Each of the 24 slots in a motor's stator needs insulation between its 48 enamelled wires of 1.06 mm, fed at 220 V a phase, and the steel, which makes 96,000 pieces a year. The slot starts 1 mm outside the 80 mm stator bore, is 13 mm deep, widens outward from 6.6 to 10 mm with corner radii of 1.5 and 3 mm, and opens to the bore through a 2.5 mm mouth by which the wires enter. A separate wedge of 0.25 mm film goes in with them, lies inside the insulation and closes the mouth. The core is 105 mm long, the coils run straight for 5 mm beyond each end before they turn, and everything is varnished afterwards and may reach 145 °C before the protectors trip.

The insulation must cover the slot's walls and take little room from the copper. Polyester film does this at 0.25 mm. The liner fills about 9 mm² of a slot of some 103 mm², and film twice as thick would take twice that. It melts near 250 °C, but ageing sets a lower limit: the film is rated for about 130 °C in steady use (class B). It bears the 145 °C before a trip only in short overloads, so the winding's hottest spot must stay below 130 °C at full load, which a heat run of the motor has to show.

At 96,000 a year it is cut flat with a steel-rule die and creased hot to the slot's section. It follows the floor, both sides and the rounded corners, then turns in under the tooth tips. A gap of 2.5 mm remains, in line with the slot's mouth, so the wires can pass; the wedge then covers it.

The liner is 113 mm long, which leaves a 4 mm cuff beyond each end of the core. The cuff keeps the wires off the sharp edge of the end sheets and stops 1 mm before the coils turn.

CAD program (build123d, mm):

```python
"""Slot liner."""

from build123d import *

CORE_L = 105
SLOT_TOP, SLOT_FLOOR, SLOT_MOUTH = (1, 3.3, 1.5), (14, 5, 3), 2.5  # depth under the bore, half width, corner radius
PAPER = 0.25
CUFF = 4
CUT = Mode.SUBTRACT


def outline(points, plane=Plane.XY):
    """A polygon; a third number rounds that corner."""
    with BuildSketch(plane) as sketch:
        with BuildLine():
            Polyline([p[:2] for p in points], close=True)
        make_face()
        for u, v, radius in (p for p in points if len(p) == 3):
            fillet(sketch.vertices().sort_by_distance((u, v, 0))[0], radius)
    return sketch.sketch


def slot(inset=0.0):
    """A stator slot, from the bore outward along x."""
    shape = outline([(u, side * v, r) for side in (-1, 1) for u, v, r in (SLOT_FLOOR, SLOT_TOP)[::side]])
    return offset(shape, -inset, mode=Mode.PRIVATE) if inset else shape


with BuildPart() as liner:
    with BuildSketch():
        add(slot() - slot(PAPER))
        Rectangle(4, SLOT_MOUTH, mode=CUT)
    extrude(amount=CORE_L / 2 + CUFF, both=True)

result = liner.part
```
